Ten times a year a block is needed that adds at least 15 kg of net lift under the deck of an underwater vehicle, at depths down to 3,000 m. With x across from the centre line, y aft from the vehicle's middle and z up from the keel, the deck's underside is at z 982 and has M12 threads at x ±230, y −340 and −500; a bundle of cables runs lengthways against the deck, within x ±61 and down to z 906. The block must keep clear of a metal frame at y −240, thruster ducts at y −622, other floats at x ±325 and hoses that pass below at z 788. Toward the sides, more hoses and the ducts of two level thrusters come higher, up to z 840 at x ±315.

The space is wide, shallow and the same over its length, so one section sawn from syntactic foam of 400 kg/m³ fills it. The block is 630 wide and 345 long. It is 174 deep amidships and thins to 123 at the sides, where its underside at z 859 passes over the level thrusters' ducts. After the cut-outs about 29 L remain, which lift 29 × 0.625 = 18 kg.

A channel 140 wide and 92 deep is routed in the top for the cables. It clears the bundle by 9 mm at each side and 16 mm below, and leaves 82 mm of foam under it.

Four bolts go up from below through 16 mm holes. Their seats are at z 890 in 44 mm recesses, so 92 mm of foam is clamped at each bolt and the heads stay inside. In water the block presses itself against the deck; the bolts only carry its 12 kg in air.

The part in FreeCAD (millimetres):

```python
"""Fore belly float."""

import FreeCAD as App
import Part
from FreeCAD import Vector

BOTH = (-1, 1)
DECK_Z = 982
FLOAT_HALF = 635
TIE_RECESS = 44
TIE_HOLE = 16
UNDER_FLAT, UNDER_Z, UNDER_EDGE_Z = 100, 808, 936  # the underside is flat out to x 100, then rises on a line that would reach z 936 at x 635 (FLOAT_HALF)
BELLY_HALF = 315
FORE_BELLY = (-600, -255)
LOOM_WAY = (70, 890)
BELLY_GRIP = 92
BELLY_BOLTS = [[(s * 230, y) for s in BOTH for y in ys] for ys in ((-340, -500), (410, 960))]
FLANK_GRIP = 312


def slab(section, span):
    """Extrudes a section of (x, z) corners over a span along y."""
    points = [Vector(x, span[0], z) for x, z in section]
    face = Part.Face(Part.makePolygon(points + points[:1]))
    return face.extrude(Vector(0, span[1] - span[0], 0))


def drilled(places, d, depth, above=0):
    """Cylinders that run up into the work from places on its underside, and start a distance above outside it."""
    return [Part.makeCylinder(d / 2, depth + above, p - Vector(0, 0, above)) for p in places]


BELLY_SEATS = [[Vector(x, y, DECK_Z - BELLY_GRIP) for x, y in bolts] for bolts in BELLY_BOLTS]


def underside(x):
    return x, UNDER_Z + (UNDER_EDGE_Z - UNDER_Z) * (x - UNDER_FLAT) / (FLOAT_HALF - UNDER_FLAT)


def belly_section():
    half = [underside(UNDER_FLAT), underside(BELLY_HALF), (BELLY_HALF, DECK_Z), (LOOM_WAY[0], DECK_Z), LOOM_WAY]
    return half + [(-x, z) for x, z in half[::-1]]


def bolt_seats(seats):
    return drilled(seats, TIE_HOLE, FLANK_GRIP) + drilled(seats, TIE_RECESS, 0, DECK_Z - UNDER_Z)


def under_float(section, span, seats):
    body = slab(section, span)
    for tool in bolt_seats(seats):
        body = body.cut(tool)
    return body.removeSplitter()


result = under_float(belly_section(), FORE_BELLY, BELLY_SEATS[0])
Part.show(result)
```
